Race rules demand closed handlebar ends, because an open tube can cut a rider in a fall. Design the closure.

The bar's end is a tube, 22.2 mm outside and 16.2 mm inside, cut square. A rubber grip, 33 mm across, ends flush with it. The closure must cover the whole edge of the tube, stay within the grip's outline, and not come out in the hand or when the bike is dropped on it. A parent should be able to push it in without tools. It sees sweat, rain and sun.

Each bike has two, which makes 6,000 a year.

A soft moulded plug does this in one piece. I use TPE: it gives when pushed in, cushions a fall and needs no fastener.

The head is 24 mm across, 0.9 mm beyond the tube all round, and 2.5 mm thick with a rounded edge. The shank is 14 mm long and carries three barbs of 17.0 mm, so each is squeezed by 0.4 mm a side in the 16.2 mm bore. Their inner flanks slope gently, for pushing in; their outer flanks are steep, against pulling out.

The shank is hollow, about 12 mm inside. Its wall of 1.5 to 2.5 mm can then fold inward as the barbs enter, and it cools evenly with the head. The hollow widens slightly toward its open end, so the core pin draws out. Once the pin is gone, the soft barbs can spring out of the mould.

The part in FreeCAD (millimetres):

```python
"""Bar plug."""

import FreeCAD as App
import Part
from FreeCAD import Vector

BAR_D = 22.2
BAR_WALL = 3

bore = BAR_D - 2 * BAR_WALL
barbs = [corner for z in (-9, -5, -1) for corner in ((bore + 0.8, z - 2), (bore + 0.8, z - 0.5), (bore - 0.3, z))]

# (diameter, z)
corners = [(0, 0), (bore - 4.4, 0), (bore - 4, -14), (bore - 1, -14), *barbs, (bore - 0.1, 0), (24, 0), (23.6, 2.5), (0, 2.5)]

points = [Vector(d / 2, 0, z) for d, z in corners]
profile = Part.Face(Part.makePolygon(points + points[:1]))
plug = profile.revolve(Vector(0, 0, 0), Vector(0, 0, 1), 360)

top = max(plug.Faces, key=lambda face: face.CenterOfMass.z)
result = plug.makeFillet(1.5, top.Edges)
Part.show(result)
```
